Six of these close the iris of a microscope objective, so we need 12,000 a year.

Seen along the optical axis with the iris open, each blade has a pin at either end, both on a radius of 4.3 mm and 135 degrees apart. One pin pivots in a ring that turns 60 degrees; the other slides in a radial slot. The blade thereby swings about 30 degrees round its pivot. Open, it must stay outside the 6.2 mm light hole. Closed, the six must leave 3.6 mm or less and cover the rest of that hole.

The blades are woven over and under each other in a chamber 11.2 mm in diameter and 0.45 mm high, and have to flex without staying bent. The pins are riveted in: spigot 0.6 mm before riveting, shoulder 1.12. Friction is the only load. Reflections would spoil the image.

Weaving asks for something thin and springy, so I choose hard stainless strip of 0.05 mm. Even all six on top of each other are 0.30 mm, in 0.45 mm of room. At 12,000 a year a two-station die pays: it pierces the holes, then blanks the outline. The blades are blackened against reflections.

The shape is an arc on the pins' own 4.3 mm radius, 2.2 mm wide. Open, the inner edge lies at 3.2 mm, outside the light hole's 3.1, and the outer edge at 5.4, inside the chamber's 5.6.

Swinging 30 degrees shifts the arc's centre by 2 × 4.3 × sin 15 = 2.2 mm. The inner edge then comes to 1.0 mm from the axis, an opening of 2.0 mm. The outer edge is still at 3.2 mm, so the blade covers the hole's rim.

Both ends are round, with a 0.7 mm hole that takes the spigot with 0.1 mm of play and keeps a 0.75 mm land.

The model, in OpenSCAD:

```openscad
// Leaf. An arc of strip with a rivet hole in each end.

$fn = 96;

PIN_CIRCLE = 4.3;
LEAF_SPAN = 135;
LEAF_W = 2.2;
LEAF_T = 0.05;
RIVET_D = 0.7;

eps = 0.01;

function polar(radius, angle) = radius * [cos(angle), sin(angle)];

// Points along an arc, without its last one, where the next arc starts
function arc(centre, radius, start, sweep) =
    let (steps = ceil($fn * abs(sweep) / 360))
    [for (i = [0 : steps - 1]) centre + polar(radius, start + sweep * i / steps)];

PIVOT_ANGLE = 90 + LEAF_SPAN / 2;
SLOT_ANGLE = 90 - LEAF_SPAN / 2;
PIVOT_END = polar(PIN_CIRCLE, PIVOT_ANGLE);
SLOT_END = polar(PIN_CIRCLE, SLOT_ANGLE);

module slot_arc() {
    polygon(concat(
        arc([0, 0], PIN_CIRCLE + LEAF_W / 2, SLOT_ANGLE, LEAF_SPAN),
        arc(PIVOT_END, LEAF_W / 2, PIVOT_ANGLE, 180),
        arc([0, 0], PIN_CIRCLE - LEAF_W / 2, PIVOT_ANGLE, -LEAF_SPAN),
        arc(SLOT_END, LEAF_W / 2, SLOT_ANGLE + 180, 180)
    ));
}

module leaf() {
    difference() {
        linear_extrude(LEAF_T)
            slot_arc();
        for (end = [PIVOT_END, SLOT_END])
            translate([end[0], end[1], -eps])
                cylinder(d = RIVET_D, h = LEAF_T + 2 * eps);
    }
}

leaf();
```
